This plate is the last 2 m of a transporter's flat load deck, 2,600 mm wide and level with the strip next to it, to which its inner edge is butt-welded with full strength. From the outer end edge, it rests on the end wall and on cross members at 460, 860 and 1,274 mm, besides two lengthwise beams and the sides; from 1,280 mm on, a thick plate also backs it from 430 to 1,070 mm off the centreline, and the seam is at 2,000 mm. The load is up to 50 t spread over 4 m of the full width and is dragged at times, so the top must be flush across the seam. Our cutting table takes 4.5 by 2.2 m, the deck strips are joined on a bench where they can be turned over, and 24 plates are made a year.

Fifty tonnes over 4 x 2.6 m is 0.047 N/mm². The widest gap between supports is 460 mm, so a strip 1 mm wide sees at most 0.047 x 460² / 8 = 1,240 N mm. With 15.88 mm of plate that is about 30 MPa, which leaves room for bearers and dropped loads that press on a small area.

S355 plate, 2,000 x 2,600, fits the table and is laser-cut.

Only the inner edge is prepared for the butt weld. It has a 30° bevel from the underside, 13.9 mm deep, and a 2 mm root face at the top. The main weld is laid with the deck turned over; then the narrow root is gouged out from the top and welded, which leaves little to dress flush on the load's side. The main weld, at least 16 mm wide, must be ground flush as well before the deck goes on the frame: the seam crosses the thick plates, the two beams and the sides, and a raised weld would hold the deck off them. The other three edges stay square.

CAD program (CadQuery, mm):

```python
"""End deck plate. The origin is in the middle of its underside, with x along the vehicle: the outer end edge is at x = -1000, the seam at x = 1000."""

from math import radians, tan
import cadquery as cq

length = 12000
width = 2600
deck_t = 15.88
deck_lengths = 6
root_face = 2
weld_bevel = 30

deep = deck_t - root_face
deck_run = length / deck_lengths

deck = (
    cq.Workplane("XZ")
    .polyline([
        (-deck_run / 2, 0),
        (deck_run / 2 - deep * tan(radians(weld_bevel)), 0),
        (deck_run / 2, deep),
        (deck_run / 2, deck_t),
        (-deck_run / 2, deck_t),
    ])
    .close()
    .extrude(width / 2, both=True)
)

result = deck
```
